A gear reducer for wood routers needs a type label that also shows whether anyone has opened the housing. The body is a cylinder 45 mm across, with a seam between a zinc-plated steel section and a bare aluminium cover. Measured from the motor face, the seam lies at 43.5 mm, the steel section starts at 29 mm, and screw pockets cut into the cover's rim from 53.9 mm up. At 29 mm a second seam parts the steel section from the cast aluminium motor adapter, which is also 45 mm across there, widens by 1 degree a side toward the motor and is smooth from 17 mm up. Four screws from the cover's pockets hold all three sections together. Expect wood dust, some grease and wiping with a cloth. The yearly number is 20,000.

To show that the housing has been opened, the label has to bridge both seams. I make it 28.5 mm high and place it from 22 to 50.5 mm, so 7 mm sticks to the adapter and 7 mm to the cover, with the steel section's 14.5 mm between them. That leaves 3.4 mm to the screw pockets. A label of 14.5 mm from 36 mm up would bridge the upper seam alone and end 7 mm short of the one at 29 mm: with the screws out, cover and steel section could come off the adapter together and leave it whole. On the adapter the label follows the taper, which brings its lower edge out by 0.12 mm.

Polyester film stands grease and wiping better than paper. Plain film can be peeled off whole and stuck back, so this must be the tamper-evident kind, which leaves a pattern on the metal when it is peeled. At 0.1 mm it bends easily round a 45 mm body and adds only 0.2 mm to the diameter. The width of 28.5 mm wraps about 72 degrees, so the whole text can be read from one side.

A steel-rule die cuts the self-adhesive film. The corners have a 1.5 mm radius, since square ones lift first when a cloth catches them.

The model, in build123d:

```python
"""Label, bent as it sits on the body. Z = 0 is its lower edge, drawn for 22 mm from the motor face; Z points to the cover."""

from math import radians, sin, tan
from build123d import *

BODY_D = 45
LABEL_WIDTH = 28.5
LABEL_HEIGHT = 28.5
LABEL_CORNER = 1.5
LABEL_THICK = 0.1
ADAPTER_LAP = 7  # what sticks to the motor adapter, below the lower seam
ADAPTER_DRAFT = 1  # degrees a side, wider toward the motor

half_angle = LABEL_WIDTH / (BODY_D + LABEL_THICK)
inside, outside = BODY_D / 2, BODY_D / 2 + LABEL_THICK
flare = ADAPTER_LAP * tan(radians(ADAPTER_DRAFT))
with BuildPart() as label:
    # A ring of film that follows the adapter's taper, then the straight body
    with BuildSketch(Plane.XZ):
        Polygon((inside + flare, 0), (outside + flare, 0), (outside, ADAPTER_LAP),
                (outside, LABEL_HEIGHT), (inside, LABEL_HEIGHT), (inside, ADAPTER_LAP), align=None)
    revolve(axis=Axis.Z)
    with BuildSketch(Plane.XZ):
        RectangleRounded((BODY_D + LABEL_THICK) * sin(half_angle), LABEL_HEIGHT, LABEL_CORNER, align=(Align.CENTER, Align.MIN))
    extrude(amount=BODY_D, mode=Mode.INTERSECT)

result = label.part
```
